We need a tiny gear for the motor shafts of a four-rotor toy: 400,000 a year.

It sits on a plain steel shaft, 0.8 mm across, that stands 3.4 mm out of the motor's face, and nothing else may hold it. It drives an acetal crown gear of 32 teeth, module 0.3, 20° pressure angle, whose axis crosses the shaft's at a right angle 6.7 mm from the motor's face. The crown's teeth lie between radii of 4.7 and 5.3 mm, and their flanks will be shaped to suit yours. Its disc is 1.95 mm from the shaft's axis and can come 0.15 mm nearer. The gear runs in a tunnel about 4.2 mm wide.

The motor turns at 43,000 rpm when the rotor does 12,000, and gives up to 0.85 N mm. There is no lubrication after assembly, and it should be quiet.

43,000 to 12,000 rpm against 32 teeth gives nine teeth. So few would have thin roots, so the profile is shifted by 0.3 of the module. That thickens each tooth at the pitch circle from 0.47 to 0.54 mm and brings the tip radius to 1.74 mm, still clear of the disc at its nearest, 1.80 mm.

At 0.85 N mm the tooth force is 0.85/1.35 = 0.63 N. Acting at the tip, on only the 0.6 mm that meets the crown, it bends the 0.42 mm root with about 27 MPa. PA6 bears that, and it runs quietly against acetal. At this number, moulding is far cheaper than cutting teeth.

The shaft is plain, so the grip has to come from a press fit. The bore is 0.76 mm, and a collar of 2.8 × 0.9 mm behind the 2.2 mm of teeth lengthens the hold to 2.95 mm. A small chamfer in the collar's mouth, which takes the other 0.15 mm of the bore, starts the shaft straight.

The part in CadQuery (millimetres):

```python
"""Pinion. z = 0 is where the teeth meet the collar, 1.1 mm from the motor's face; +z points away from the motor."""

import math
import cadquery as cq

MOTOR_SHAFT_D = 0.8
MODULE = 0.3
PINION_TEETH = 9
PRESSURE_ANGLE = 20
PINION_SHIFT = 0.3
PINION_L = 2.2
PINION_TIP = MODULE * (PINION_TEETH / 2 + 1 + PINION_SHIFT)
PINION_COLLAR = (2.8, 0.9)  # lengthens its grip on the plain shaft
PINION_PRESS = 0.04


def tan(degrees):
    return math.tan(math.radians(degrees))


def toward(length, degrees):
    return (length * math.cos(math.radians(degrees)), length * math.sin(math.radians(degrees)))


def pinion_half_tooth(radius):
    """Half the angle that a tooth of the pinion takes at this radius."""
    pitch = MODULE * PINION_TEETH / 2
    base = pitch * math.cos(math.radians(PRESSURE_ANGLE))
    involute = lambda r: math.tan(a := math.acos(min(base / r, 1))) - a
    return (math.pi / 2 + 2 * PINION_SHIFT * tan(PRESSURE_ANGLE)) / PINION_TEETH + involute(pitch) - involute(radius)


pitch = MODULE * PINION_TEETH / 2
root, tip, base = PINION_TIP - 2.5 * MODULE, PINION_TIP, pitch * math.cos(math.radians(PRESSURE_ANGLE))
middle = (pitch + tip) / 2 - 0.05
step = 360 / PINION_TEETH
flank = lambda radius, side, turn: toward(radius, turn + side * math.degrees(pinion_half_tooth(radius)))

outline = cq.Workplane("XY").moveTo(*flank(root, -1, 0))
for i in range(PINION_TEETH):
    turn = i * step
    outline = (
        outline.lineTo(*flank(base, -1, turn))
        .threePointArc(flank(middle, -1, turn), flank(tip, -1, turn))
        .lineTo(*flank(tip, 1, turn))
        .threePointArc(flank(middle, 1, turn), flank(base, 1, turn))
        .lineTo(*flank(root, 1, turn))
        .threePointArc(toward(root, turn + step / 2), flank(root, -1, turn + step))
    )

collar = cq.Workplane("XY").circle(PINION_COLLAR[0] / 2).extrude(-PINION_COLLAR[1])
bore = MOTOR_SHAFT_D - PINION_PRESS
pinion = (
    outline.close()
    .extrude(PINION_L)
    .union(collar)
    .faces("<Z")
    .workplane(origin=(0, 0, 0))
    .cskHole(bore, bore + 2 * 0.15, 90)
)

result = pinion
```
